Halfway out in each half of a target aircraft's tailplane the front spar ends, and a rib must hold the two skins apart there and pass their load to the rear spar, under air at up to 35 kPa of dynamic pressure. With x from the centre line and y aft from the trailing edge, the front spar ends at x = 420, the rear spar's front face is at y = −160, and a swept web behind the leading edge has its rear face at y = −499 at x = 420 and at y = −495 at x = 426. The chord is 805 − 0.655x, and the inside half-thickness runs in straight lines from 0.42% of it at the nose to nothing at the trailing edge, with corners at 2.35% (at 9% chord) and 3.7% (at 45%), rounded by radii of 0.45 and 4.2 chords; two ribs go into each of 20 aircraft a year.

This rib is bonded to both skins and the rear spar, so a flat plate with a true outline is enough: 6061, cut by laser, 6 mm thick to give the glue a land on both skins.

It stands right at the front spar's end and spans 335 mm, from the nose web to the rear spar. It is about 33 mm high at most and 22 mm at the rear.

The tailplane tapers, but a laser cuts square edges. The outline therefore follows the section 3 mm beyond the rib's outer face. The plate then slides in without wedging, and epoxy fills what remains, from almost nothing at the rear to about 1 mm at the nose.

The middle of the plate does little, so a slot 270 mm long and 12 mm high lightens it. At least 6 mm stays above and below, and 20 mm between the slot and the rear spar.

CAD program (CadQuery, mm):

```python
"""Tailplane rib."""

import math
import cadquery as cq

BOND = 0.15  # epoxy line
NOSE, SHOULDER, CREST = (0, 0.0042), (0.09, 0.0235, 0.45), (0.45, 0.037, 4.2)  # inside the skin, in chords
CHORD, SWEEP = 805, 0.655
STATION = 420
AFT_END = -160
RIB = 6
NOSE_SPAR = 4
NOSE_SPAR_SHARE = 0.95
SLOT_HEIGHT = 12


def nose_line(x):
    """The front face of the nose spar, at a place along the span."""
    return NOSE_SPAR_SHARE * (SWEEP * x - CHORD)


def profile(x):
    """The whole section at a place along the span, as thick as the rib."""
    chord = CHORD - SWEEP * x
    upper = [(chord * (u - 1), chord * v) for u, v, *_ in (NOSE, SHOULDER, CREST)]
    lower = [(y, -z) for y, z in reversed(upper)]
    body = cq.Workplane("YZ", origin=(STATION, 0, 0)).polyline([*upper, (0, 0), *lower]).close().extrude(RIB)
    for u, _, radius in (SHOULDER, CREST):
        y = chord * (u - 1)
        body = body.edges("|X").filter(lambda e: abs(e.Center().y - y) < 0.1).fillet(chord * radius)
    return body


def make_tailplane_rib():
    """A rib between two stations, with a slot to lighten it and to pass cables."""
    fore = nose_line(STATION + RIB) + NOSE_SPAR * math.hypot(1, NOSE_SPAR_SHARE * SWEEP) + BOND
    plane = cq.Workplane("YZ", origin=(STATION, 0, 0))
    room = plane.center((fore + AFT_END) / 2, 0).rect(AFT_END - fore, 100).extrude(RIB)

    first, last = max(fore + 25, 0.85 * (SWEEP * STATION - CHORD)), AFT_END - 20
    slot = (
        cq.Workplane("YZ", origin=(STATION, 0, 0))
        .center((first + last) / 2, 0)
        .slot2D(last - first, SLOT_HEIGHT)
        .extrude(RIB)
    )
    return profile(STATION + RIB + 3).intersect(room).cut(slot)


result = make_tailplane_rib()
```
